Cover the right rear corner of a firefighting robot, over a battery bay. Datum: x rearward from the deck's rear edge, y outward from the centreline, z above ground.

It meets the side cover along (x, z) = (0, 1098), (108, 972), (145, 915), then runs straight down behind a door. The side cover's surface lies at y = 750 up to z = 972, then leans in to y = 702 at z = 1098. The door laps over this corner cover's side as far as x = 274, its rim just outside y = 750 and the back of its panel at y = 770. Inboard, an air grille ends at y = 397; a 2 mm wall, from y = 398 to 400, is welded to the corner cover's inboard edge and closes that side.

M8 threads wait in a rail at z = 1096 (x = 26, y = 462 and 518), in a bracket at y = 748 (x, z = 175, 684; 175, 910; 209, 863), and on the leaning face (65, 1054).

A water pipe crosses below, its top at z = 630. Hose couplings begin at x = 430. Fit a 22 mm emergency stop that someone behind the robot can hit; it needs 45 mm behind the panel. Spray, knocks, no other load. 60 a year.

The cover carries nothing but itself and a button, so 2 mm DC01 is enough. It folds well, and at 60 a year laser and brake need no tool of their own.

Six flat facets make the shape: top, two slopes, a lower back, the side and the leaning shoulder. Side and shoulder continue the neighbour's surfaces, with a gap of 2 mm along x, which is about 1.6 mm square to the slanting seam. Five edges are bends. The three that can't be folded from one blank are closed by welds.

The back reaches x = 318, well short of the couplings. The lower edge stops at z = 650, 20 above the water pipe.

The stop button sits in the middle of the main rear slope, at y = 600 and 886 above ground. The slope turns it a little upward, toward a standing person's hand, and the hollow behind has room for its contacts. The hole is 22.3 mm. Six 9 mm holes take the M8 screws with half a millimetre of play all round.

CAD program (CadQuery, mm):

```python
"""Right pod: the cover of the right rear corner.

X points forward from the middle of the tracks' ground run, Y to the left from the centreline, Z up from the ground.
The brief's x is -760 - X, and its y is -Y. The left cover is drawn first and then mirrored.
"""

import math
import cadquery as cq

SIDES = (-1, 1)
CLEAR = {3: 3.4, 4: 4.5, 5: 5.5, 6: 6.6, 8: 9, 10: 11, 12: 13.5, 16: 17.5, 20: 22, 24: 25}


def tan(degrees):
    return math.tan(math.radians(degrees))


DECK_Z = 1100
DECK_T = 4
RAIL_TOP = DECK_Z - DECK_T
SKIN = 2
SIDE_Y = 750
TOP_Y = 702
SHOULDER_Z = 972
COVER_TOP = RAIL_TOP + SKIN
POD_LUG_X = -935
POD_Y, POD_SCREWS = 400, [(-786, 462), (-786, 518)]
POD_SIDE_SCREWS, POD_SLOPE_SCREW = [(POD_LUG_X, 684), (POD_LUG_X, 910), (-969, 863)], (-825, 1054)
STERN_STOP_Y = 600
SWITCH_HOLE = 22.3


def folded(t, panels, out):
    """Sheet of thickness t under its outer panels. The first panel stays flat and faces out; each later one starts with the
    two corners of the edge on which it is bent. Edges that meet without a bend are weld seams."""
    radius = t
    panels = [list(panel) for panel in panels]

    def normal(panel):
        return sum((a.cross(b) for a, b in zip(panel, panel[1:] + panel[:1])), cq.Vector()).normalized()

    def edge_of(panel, a, b):
        return next((k for k, p in enumerate(panel) if (p - a).Length + (panel[(k + 1) % len(panel)] - b).Length < 0.01), None)

    def inward(panel, k):
        return normal(panel).cross(panel[(k + 1) % len(panel)] - panel[k]).normalized()

    if normal(panels[0]).dot(out) < 0:
        panels[0].reverse()
    bends = {}
    for i, panel in enumerate(panels[1:], 1):
        if any(edge_of(p, *panel[:2]) is not None for p in panels[:i]):
            panel[:] = panel[1::-1] + panel[:1:-1]
        bends[i] = next((j, k) for j, p in enumerate(panels[:i]) if (k := edge_of(p, panel[1], panel[0])) is not None)
    bent = set(bends.values()) | {(i, 0) for i in bends}

    def setback(i, k):
        panel = panels[i]
        a, b = panel[k], panel[(k + 1) % len(panel)]
        for j, other in enumerate(panels):
            m = next((m for m in (edge_of(other, a, b), edge_of(other, b, a)) if m is not None), None)
            if j != i and m is not None:
                lean = tan(90 - math.degrees(inward(panel, k).getAngle(inward(other, m))) / 2)
                convex = inward(other, m).dot(normal(panel)) < 0
                return (radius + t * convex) * lean if (i, k) in bent else t * convex * lean + 0.2
        return 0.0

    flats = []
    for i, panel in enumerate(panels):
        moves = [(inward(panel, k), setback(i, k)) for k in range(len(panel))]
        flat = []
        for p, (m, s), (n, u) in zip(panel, moves[-1:] + moves, moves):
            c = m.dot(n)
            flat.append(p + (m * (s - u * c) + n * (u - s * c)) * (1 / (1 - c ** 2)))
        flats.append(flat)

    def face(points):
        return cq.Face.makeFromWires(cq.Wire.makePolygon(points, close=True))

    solids = [cq.Solid.extrudeLinear(face(flat), normal(flat) * -t) for flat in flats]
    for i, (j, k) in bends.items():
        count, up = len(flats[j]), normal(panels[j])
        start = flats[j][k]
        edge = flats[j][(k + 1) % count] - start
        way = edge.normalized()
        relief = [t * (any((j, (k + s) % count) == b for b in bent) or (i, (-s) % len(panels[i])) in bent) for s in SIDES]
        low = max(0.0, (flats[i][1] - start).dot(way)) + relief[0]
        high = min(edge.Length, (flats[i][0] - start).dot(way)) - relief[1]
        a, b = start + way * low, start + way * high
        convex = inward(panels[i], 0).dot(up) < 0
        centre = a + up * (-radius - t if convex else radius)
        angle = math.degrees(up.getAngle(normal(panels[i])))
        solids.append(cq.Solid.revolve(face([a, b, b - up * t, a - up * t]), angle, centre, centre + way * (1 if convex else -1)))
    return cq.Workplane(obj=solids[0].fuse(*solids[1:]).clean())


def chamfer_y(z):
    """The half width of the body's sloping shoulder."""
    return SIDE_Y - (SIDE_Y - TOP_Y) * (z - SHOULDER_Z) / (COVER_TOP - SHOULDER_Z)


def on_shoulder(x, z):
    """A place on the body's sloping shoulder."""
    return cq.Plane((x, chamfer_y(z), z), (1, 0, 0), (0, COVER_TOP - SHOULDER_Z, SIDE_Y - TOP_Y))


TAIL_SEAM = [(-760, COVER_TOP), (-868, SHOULDER_Z), (-905, 915)]
POD_LINE = [(TAIL_SEAM[0][0] - 2, COVER_TOP), (-850, COVER_TOP), (-968, SHOULDER_Z), (-1078, 800), (-1072, 650)]


def on_pod():
    """The place of the stop button on a pod's sloping back."""
    (x0, z0), (x1, z1) = POD_LINE[2:4]
    return cq.Plane(((x0 + x1) / 2, STERN_STOP_Y, (z0 + z1) / 2), (0, 1, 0), (z1 - z0, 0, x0 - x1))


def make_left_pod():
    outer = [cq.Vector(x, y, z) for (x, z), y in zip(POD_LINE, (TOP_Y, TOP_Y, SIDE_Y, SIDE_Y, SIDE_Y))]
    seam = [cq.Vector(x - 2, SIDE_Y, z) for x, z in TAIL_SEAM[1:] + [(TAIL_SEAM[2][0], POD_LINE[-1][1])]]
    inner = [cq.Vector(x, POD_Y, z) for x, z in POD_LINE]
    pod = folded(
        SKIN,
        [
            [inner[2], outer[2], outer[3], inner[3]],
            [inner[2], outer[2], outer[1], inner[1]],
            [inner[1], outer[1], outer[0], inner[0]],
            [inner[3], outer[3], outer[4], inner[4]],
            [outer[2], outer[3], outer[4], *seam[::-1]],
            [seam[0], outer[2], outer[1], outer[0]],
        ],
        cq.Vector(-1, 0, 0),
    )
    top_holes = cq.Workplane("XY", origin=(0, 0, COVER_TOP)).pushPoints(POD_SCREWS).circle(CLEAR[8] / 2).extrude(10, both=True)
    side_holes = cq.Workplane("XZ", origin=(0, SIDE_Y, 0)).pushPoints(POD_SIDE_SCREWS).circle(CLEAR[8] / 2).extrude(10, both=True)
    slope_hole = cq.Workplane(on_shoulder(*POD_SLOPE_SCREW)).circle(CLEAR[8] / 2).extrude(10, both=True)
    switch_hole = cq.Workplane(on_pod()).circle(SWITCH_HOLE / 2).extrude(10, both=True)
    return pod.cut(top_holes).cut(side_holes).cut(slope_hole).cut(switch_hole)


result = make_left_pod().mirror("XZ")
```
